A gantry's box beam, 4,060 mm long, still lacks the plate that closes it underneath. It fits between front and back plates that are 5 mm thick, 200 mm high and 390 mm apart; the top plate is also 5 mm thick. From this plate's centre, cables drop through 40 mm sleeves at x = ±1,960, 102 mm toward the back. Two heat shields hang below on M5 screws at x = ±185 and ±1,585, 168 mm to front and back. The beam spans 4 m, and may bend no more than 0.15 mm under carriages of 804 N at mid-span. Flames work beneath it; 40 beams are built a year.

As the lower flange of the box, this plate works mostly by its distance from the beam's middle. At 5 mm the box reaches 43.7 × 10⁶ mm⁴, and the carriages bend it 804 × 4,000³ / (48 × 206,000 × 43.7 × 10⁶) = 0.12 mm.

A 3 mm plate would still pass that limit, but an M5 thread would hold by fewer than four turns in it. With 5 mm the shields screw straight into the plate, without welded nuts inside a closed box.

The plate is S235, 4,060 x 390 mm, so it drops between the side plates and is welded along both edges. The laser cuts the outline, the two 40 mm cable holes and the eight holes for the shields in one setting, which keeps them in line over the whole length. Only the M5 threads follow.

The part in FreeCAD (millimetres):

```python
"""Beam bottom."""

import FreeCAD as App
import Part
from FreeCAD import Vector

GAUGE = 4000
BEAM_L = 4060
BEAM_Y = 28
BEAM_W = 400
BEAM_T = 5
BEAM_MID = BEAM_Y + BEAM_W / 2
JOINT_Y = 400
DUCT, DUCT_D = (40, -70), 40  # cable way down through the joint
SHIELD_X = 885
SHIELD_SCREWS = [(x, y) for x in (-700, 700) for y in (-168, 168)]


def drill(d, places):
    return [Part.makeCylinder(d / 2, BEAM_T + 2, Vector(x, y, -1)) for x, y in places]


BEAM_IN_W = BEAM_W - 2 * BEAM_T

plate = Part.makeBox(BEAM_L, BEAM_IN_W, BEAM_T, Vector(-BEAM_L / 2, -BEAM_IN_W / 2, 0))

duct_x = GAUGE / 2 - DUCT[0]
duct_y = JOINT_Y + DUCT[1] - BEAM_MID
holes = drill(DUCT_D, [(-duct_x, duct_y), (duct_x, duct_y)])
holes += drill(5, [(about + x, y) for about in (-SHIELD_X, SHIELD_X) for x, y in SHIELD_SCREWS])

result = plate.cut(holes)
Part.show(result)
```
